Needed: 4,000 a year of the core that lets a brace's wooden head turn on the crank's end.

Datum: the shoulder where the crank's journal begins. Distances run toward the head.
- Journal: 9.4 mm in diameter, steel, 37 mm long.
- A thrust washer, 21 mm across, ends at 10.6 mm. The part bears on it.
- An E-clip, 16 mm across, sits at 33.7 mm and keeps the part on, with about 0.2 mm of end play.
- The wooden head's flat underside is at 23.5 mm and 44 mm across. It has an 18 mm blind bore, 16 mm deep, and three pilot holes on a 32 mm circle for 3 x 20 mm countersunk wood screws with 6 mm heads.
- The user leans on the head with 400 N, not always squarely.
- Greased, unsealed, used in damp places.

A long bore is the best answer to a user who leans off-centre. It runs the whole 22.9 mm from washer to clip, at 9.5 mm in diameter, so the head can hardly rock on its 9.4 mm journal.

A flange, 40 mm across and 2.5 mm thick, spreads 400 N over about 1,000 mm² of wood, or 0.4 MPa. Ahead of it a 17.9 mm spigot, 10 mm long, centres the head and ends 0.2 mm short of the clip. Behind it a 21 mm stem matches the washer.

The three 3.4 mm screw holes are countersunk from the stem side, so the heads lie flush. The stem's 2 mm root radius leaves them 0.5 mm of room.

It is turned from 11SMnPb30 free-cutting bar, because the stresses are low and nearly all the work is lathe work, then nickel plated. Steel on steel is a plain bearing that depends on its grease.

The model, in FreeCAD:

```python
"""Quill. Z runs toward the head from the flange's face against the wood, which is 23.5 mm from the journal's shoulder."""

import FreeCAD as App
import Part
from FreeCAD import Vector
import math

PLAY = 0.05
QUILL_BORE = 9.5
HEAD_AT = 23.5
HEAD_WASHER_T = 2
QUILL_D = 21
RACE_Z = 5.6
BALL_D = 3
FLANGE_D, FLANGE_T, QUILL_SPIGOT_D, QUILL_SPIGOT_L = 40, 2.5, 18, 10
SCREWS = 3
SCREW_CIRCLE = 32
SCREW_HOLE = 3.4
WOOD_SCREW_D = 3
HEAD_WASHER_AT = RACE_Z + BALL_D
QUILL_AT = HEAD_WASHER_AT + HEAD_WASHER_T


def line(x1, z1, x2, z2):
    return Part.makeLine(Vector(x1, 0, z1), Vector(x2, 0, z2))


def arc(x, z, radius, start, middle, end):
    """Arc about (x, z) in the XZ plane, through three angles in degrees."""
    points = [
        Vector(x + radius * math.cos(math.radians(a)), 0, z + radius * math.sin(math.radians(a)))
        for a in (start, middle, end)
    ]
    return Part.Arc(*points).toShape()


front, bore, spigot = QUILL_AT - HEAD_AT, QUILL_BORE / 2, (QUILL_SPIGOT_D - 2 * PLAY) / 2
profile = Part.Wire([
    line(bore, front, QUILL_D / 2, front),
    line(QUILL_D / 2, front, QUILL_D / 2, -FLANGE_T - 2),
    arc(QUILL_D / 2 + 2, -FLANGE_T - 2, 2, 180, 135, 90),
    line(QUILL_D / 2 + 2, -FLANGE_T, FLANGE_D / 2 - 0.8, -FLANGE_T),
    arc(FLANGE_D / 2 - 0.8, -FLANGE_T + 0.8, 0.8, -90, -45, 0),
    line(FLANGE_D / 2, -FLANGE_T + 0.8, FLANGE_D / 2, 0),
    line(FLANGE_D / 2, 0, spigot, 0),
    line(spigot, 0, spigot, QUILL_SPIGOT_L - 0.5),
    arc(spigot - 0.5, QUILL_SPIGOT_L - 0.5, 0.5, 0, 45, 90),
    line(spigot - 0.5, QUILL_SPIGOT_L, bore, QUILL_SPIGOT_L),
    line(bore, QUILL_SPIGOT_L, bore, front),
])
quill = Part.Face(profile).revolve(Vector(0, 0, 0), Vector(0, 0, 1), 360)

for i in range(SCREWS):
    angle = math.radians(180 + i * 360 / SCREWS)
    at = Vector(SCREW_CIRCLE / 2 * math.cos(angle), SCREW_CIRCLE / 2 * math.sin(angle), -FLANGE_T)
    hole = Part.makeCylinder(SCREW_HOLE / 2, 2 * FLANGE_T, at)
    countersink = Part.makeCone(WOOD_SCREW_D, 0, WOOD_SCREW_D, at)
    quill = quill.cut(hole.fuse(countersink))

result = quill
Part.show(result)
```
